Fixed axles and pivot pins on a cart must neither turn nor creep out, and one common part is to lock them all. Each pin has a slot across one side, 11.5 mm wide and 6 mm deep, lying 0.75 mm behind the face of the plate that the pin passes through. Two M10 threads in that face are 50 mm apart, on a line parallel to the slot's floor and 20.2 mm from it. The pins measure 45 and 40 mm across. Wheel flanges rubbing the rail can push an axle outward, back through that plate, with 2.6 kN. The site is indoors and dusty; 120 are needed a year.

A flat bar in the slot does both jobs: its edge against the floor stops rotation, its faces stop sliding. I make it 10 mm thick, which leaves 0.75 mm each side in the slot, and place its edge 20 mm from the screw line, so it sits 0.2 mm off the floor and enters the slot by 5.8 mm.

The plate is 80 × 40 mm with two 11 mm holes. It has 20 mm on each side of the screw line, so it locks either way round. A plate 34 mm wide, with only 14 mm on the other side, misses the pin by 0.2 mm when it is screwed on back to front, and locks nothing. Beside a wheel axle the 40 mm plate ends 3.3 mm short of a cross beam, so it is slid in along the slot. An axle pushed outward presses it against the face behind it, which spares the screws; only the 5.8 mm that stands over the bore is loaded. There 2.6 kN shears a section about 30 mm wide and 10 mm thick with 9 MPa, so S235 is enough.

I laser-cut it, tumble off the burrs and zinc it, since paint would chip where screw heads and a pin press on it. The 3 mm corners spare the fitter's hands.

CAD program (CadQuery, mm):

```python
"""Keeper plate, drawn about its middle; either long edge, at x = -20 or 20, can enter the slot."""

import cadquery as cq

KEEPER_T = 10
KEEPER_W = 40  # twice the reach, so that it locks either way round
KEEPER_L = 80
KEEPER_HOLES = 50
KEEPER_REACH = 20
CLEAR = {4: 4.5, 5: 5.5, 6: 6.6, 8: 9, 10: 11, 12: 13.5}  # ISO 273 clearance holes
SIDES = (-1, 1)  # the two screw holes, either side of the middle


def flat(length, width, thickness, *drillings, corner=0):
    """A rectangular plate; each drilling is a diameter and its centres."""
    plate = cq.Workplane("XY").rect(length, width).extrude(thickness)
    if corner:
        plate = plate.edges("|Z").fillet(corner)
    for d, points in drillings:
        plate = plate.cut(cq.Workplane("XY").pushPoints(points).circle(d / 2).extrude(thickness))
    return plate


result = flat(KEEPER_W, KEEPER_L, KEEPER_T, (CLEAR[10], [(KEEPER_REACH - KEEPER_W / 2, k * KEEPER_HOLES / 2) for k in SIDES]), corner=3)
```
